- Links a lens barrel in a laser head to its lead screw and ball guide. Datum: the optical axis, at the barrel's screw height, in mid-stroke.
- The barrel has a flat 18.5 mm behind the axis, with M3 threads 6.5 mm either side.
- The guide's block has its face 40 mm behind the axis, with four M2 threads at 12 x 8 mm, centred 42 mm below.
- The screw runs 52 mm behind the axis. Its nut has an 8 mm body and two M2.5 holes, 7 mm before and behind.
- The way to the barrel is a slot 22 mm wide and 40 mm high.
- A home switch looks at the flank from 10.5 mm off the middle.
- Stroke is 12 mm each way; the screw can push with 40 N.
- Clean, dry space; no loose particles.
- 20 a year.

Three interfaces at different depths and heights must keep their places to each other, so I mill one piece from 6061 instead of stacking brackets. It is light, and left bare it has no coating to shed.

The arm is a bar 20 x 10 mm and 44 mm long. In the 40 mm slot a 24 mm stroke leaves 16 mm, so it clears by 3 mm at each end. The 20 mm width clears the slot by 1 mm a side and brings the flank to 0.5 mm from the switch.

Two M3 clearance holes run the full length, so the barrel is screwed on from behind. The nut drops into an 8 mm bore with two M2.5 threads.

A 4 mm leg hangs down to the guide's block. If the barrel jams, 40 N x 52 mm bends it with 2.1 N m; across its screw holes that is 51 MPa. Fillets of 3.2 mm ease the corners where it joins the bar.

The model, in CadQuery:

```python
"""Focus arm. Carries the barrel and the nut; its leg is screwed to the ball guide's block.

The optical axis is at x = y = 0, with y to the rear; z = 0 is the nozzle's tip, 181 mm below the brief's datum."""

import math
import cadquery as cq

HEAD_BODY = 64
BARREL_FLAT = 18.5
ARM_Z = 181
FOCUS_ARM = (20, 44, 10)
ARM_LEG = 4
ARM_SCREW_X = 6.5
FOCUS_RAIL_Z = 139
RUNNER_HOLES = (12, 8)
FOCUS_GUIDE_HEIGHT = 8
FOCUS_SCREW_Y = 52
PITCH = {2: 0.4, 2.5: 0.45, 3: 0.5, 4: 0.7, 5: 0.8, 6: 1, 8: 1.25, 16: 2}
CLEARANCE = {2: 2.4, 2.5: 2.9, 3: 3.4, 4: 4.5, 5: 5.5, 6: 6.6}
SIDE = HEAD_BODY / 2


def tapped(size, depth):
    """Blind threads, drilled three pitches deeper."""
    r = (size - PITCH[size]) / 2
    drilled = depth + 3 * PITCH[size]
    tip = r / math.tan(math.radians(140 / 2))
    return (
        cq.Workplane("XZ")
        .polyline([
            (0, 0), (size / 2, 0), (size / 2, -depth),
            (r, -depth), (r, -drilled), (0, -drilled - tip),
        ])
        .close()
        .revolve(360, (0, 0), (0, 1))
    )


FOCUS_NUT_SCREWS = [(0, FOCUS_SCREW_Y + s * 7) for s in (-1, 1)]
RUNNER_TOP = SIDE + FOCUS_GUIDE_HEIGHT

width, length, height = FOCUS_ARM
z0, z1 = ARM_Z - height / 2, ARM_Z + height / 2

arm = (
    cq.Workplane("YZ", origin=(-width / 2, 0, 0))
    .moveTo(BARREL_FLAT, z1)
    .lineTo(BARREL_FLAT, z0)
    .lineTo(RUNNER_TOP, z0)
    .lineTo(RUNNER_TOP, FOCUS_RAIL_Z - RUNNER_HOLES[1])
    .lineTo(RUNNER_TOP + ARM_LEG, FOCUS_RAIL_Z - RUNNER_HOLES[1])
    .lineTo(RUNNER_TOP + ARM_LEG, z0)
    .lineTo(BARREL_FLAT + length, z0)
    .lineTo(BARREL_FLAT + length, z1)
    .close()
    .extrude(width)
    .edges("|X")
    .edges(cq.selectors.BoxSelector(
        (-width, RUNNER_TOP - 1, z0 - 1), (width, RUNNER_TOP + ARM_LEG + 1, z0 + 1)
    ))
    .fillet(3.2)
)

arm = (
    arm.copyWorkplane(cq.Workplane("XY", origin=(0, FOCUS_SCREW_Y, z1)))
    .hole(8, height)
)
for x, y in FOCUS_NUT_SCREWS:
    arm = arm.cut(tapped(2.5, 6).translate((x, y, z1)))

arm = (
    arm.copyWorkplane(cq.Workplane("XZ", origin=(0, BARREL_FLAT, ARM_Z)))
    .pushPoints([(s * ARM_SCREW_X, 0) for s in (-1, 1)])
    .hole(CLEARANCE[3], length)
    .copyWorkplane(cq.Workplane("XZ", origin=(0, RUNNER_TOP, FOCUS_RAIL_Z)))
    .rarray(*RUNNER_HOLES, 2, 2)
    .hole(CLEARANCE[2], ARM_LEG)
)

result = arm
```
